In a small tracked robot, a gearbox drives each track wheel through one pair of gears, and this is the smaller. It sits on a 14 mm shaft with a 5 mm parallel key, 14 long, and a screw and washer hold it on the shaft's end. It meshes with a straight-toothed gear of module 2, with 64 teeth and 14 wide, at a centre distance of 94. At full speed it turns at 200 rpm. The torque peaks at 18 N m, in both directions, as the robot turns and brakes. The pair runs in grease in a closed case, down to -15 °C. Ten a year.

Centre distance and module settle the teeth: 2 x 94 / 2 - 64 = 30, on a pitch diameter of 60. Each tooth is cut 0.1 thin for backlash.

I make the pinion 16 wide against the gear's 14. It overlaps by 1 mm each side, so a small error along the shaft doesn't shorten the contact.

At the peak the teeth carry 18 / 0.030 = 600 N. With a form factor of 0.36, the root sees 600 / (14 x 2 x 0.36) = 60 MPa, which is modest. Wear matters more, since each pinion tooth meshes about twice as often as a gear tooth. So the blank is hobbed from 16MnCr5, a steel that takes a hard case over a tough core.

The bore is 14 with a standard keyway and chamfered ends. The key presses on its side with 18 / 0.007 / (14 x 2) = 92 MPa.

The model, in CadQuery:

```python
"""Pinion."""

import math
import cadquery as cq

MODULE = 2
PINION_TEETH = 30
PINION_W = 16
BACKLASH = 0.1
GEARBOX_SHAFT = 14
PINION_KEY = 5


def cos(angle):
    return math.cos(math.radians(angle))


def turned(profile):
    """A body of revolution about z, from (diameter, z) corners."""
    return (
        cq.Workplane("XZ")
        .polyline([(d / 2, z) for d, z in profile])
        .close()
        .revolve(360, (0, 0, 0), (0, 1, 0))
    )


def involute_teeth(teeth, width):
    pitch = MODULE * teeth / 2
    base, root, tip = pitch * cos(20), pitch - 1.25 * MODULE, pitch + MODULE

    def unwound(r):
        angle = math.acos(min(base / r, 1))
        return math.tan(angle) - angle

    def polar(r, a):
        return r * math.cos(a), r * math.sin(a)

    def flank(k, hand):
        radii = [root + (tip - root) * i / 6 for i in range(7)]
        turns = [
            2 * math.pi * k / teeth
            + hand * ((math.pi * MODULE / 2 - BACKLASH) / (2 * pitch) + unwound(pitch) - unwound(r))
            for r in radii
        ]
        return [polar(r, a) for r, a in zip(radii, turns)]

    outline = cq.Workplane("XY").moveTo(*flank(0, -1)[0])
    for k in range(teeth):
        rising, falling = flank(k, -1), flank(k, 1)[::-1]
        outline = (
            outline.spline(rising[1:], includeCurrent=True)
            .threePointArc(polar(tip, 2 * math.pi * k / teeth), falling[0])
            .spline(falling[1:], includeCurrent=True)
            .threePointArc(polar(root, 2 * math.pi * (k + 0.5) / teeth), flank(k + 1, -1)[0])
        )
    return outline.close().extrude(width)


def keyway_floor(d, key):
    return (d + key) / 2 - 0.2


def keyed_bore(d, key, length):
    """DIN 6885 keyway toward +x."""
    bore = turned([(0, 0), (d + 1, 0), (d, 0.5), (d, length - 0.5), (d + 1, length), (0, length)])
    keyway = cq.Workplane("XY").box(
        keyway_floor(d, key), key, length, centered=(False, True, False)
    )  # without the broach's R0.25 corners
    return bore.union(keyway)


result = involute_teeth(PINION_TEETH, PINION_W).cut(keyed_bore(GEARBOX_SHAFT, PINION_KEY, PINION_W))
```
